On a brushing rig, a column slides up and down on a miniature rail. We need the upright part that holds this rail.

It is carried low down by a bridge block behind it, whose end face is 76 mm wide and 16 high, with two M5 threads 65 apart. Take the point midway between them as datum. The rail goes on the front: 145 long and 12 wide, upright, 2.5 mm left of the datum. It has six M3 screws at 25 pitch, the lowest 2.5 below the datum. The screws reach 4.5 mm past the rail. Behind, a crank rod's screw head passes 2.1 mm back from the bridge's end face.

Two brushes on the column push backward with 5.5 N each, 220 and 158 mm above the datum at the top of the lift. The upper guide block then stands 103 up. Deflection spoils the force we measure. One a year.

The two brushes bend the part backward with about 2 N m where it leaves the bridge. Strength is no issue: a plate 119 wide and 4.76 thick sees 2000 / 449 = 4.5 N/mm². Stiffness matters more. Even if the full 2 N m acted all the way to the upper guide block, the plate would turn by only 0.0026 rad, under 0.6 mm at the upper brush. A plate half as wide would give twice that.

It is laser cut from aluminium, 163 mm tall, so the whole rail is backed. The six M3 holes are tapped through, and 4.76 mm just holds the 4.5 mm of screw, so nothing stands out toward the crank rod.

Two 5.5 mm holes near the bottom take the bridge screws. They lie well to either side of the rail, so a driver reaches them with the rail in place.

CAD program (CadQuery, mm):

```python
"""Guide plate, lying on its back: y runs up the rail and z to the front.

The origin is the middle of the back face, 57.5 above the datum between the bridge threads and 1 to the right of it.
"""

import cadquery as cq

CLEAR = {3: 3.4, 4: 4.5, 5: 5.5, 6: 6.6}
GUIDE_PITCH = 25
LIFT_RAIL_Z = 124
CARRIAGE_X = -23
COLUMN_X = -25.5
GUIDE_PLATE, GUIDE_PLATE_X, GUIDE_PLATE_Z = (119, 163, 4.76), -22, 121.5
BRIDGE_Z = 64
BRIDGE_BOLTS = 65


def spaced(count, pitch):
    return [(k - (count - 1) / 2) * pitch for k in range(count)]


GUIDE_PLATE_BOLTS = [(CARRIAGE_X - GUIDE_PLATE_X + x, BRIDGE_Z - GUIDE_PLATE_Z) for x in spaced(2, BRIDGE_BOLTS)]
GUIDE_PLATE_HOLES = [(COLUMN_X - GUIDE_PLATE_X, LIFT_RAIL_Z - GUIDE_PLATE_Z + y) for y in spaced(6, GUIDE_PITCH)]

size = GUIDE_PLATE

plate = (
    cq.Workplane("XY")
    .box(*size, centered=(True, True, False))
    .edges("|Z")
    .fillet(1.5)
    .faces(">Z")
    .workplane(origin=(0, 0, 0))
    .pushPoints(GUIDE_PLATE_BOLTS)
    .hole(CLEAR[5])
    .faces(">Z")
    .workplane(origin=(0, 0, 0))
    .pushPoints(GUIDE_PLATE_HOLES)
    .hole(3)
)

result = plate
```
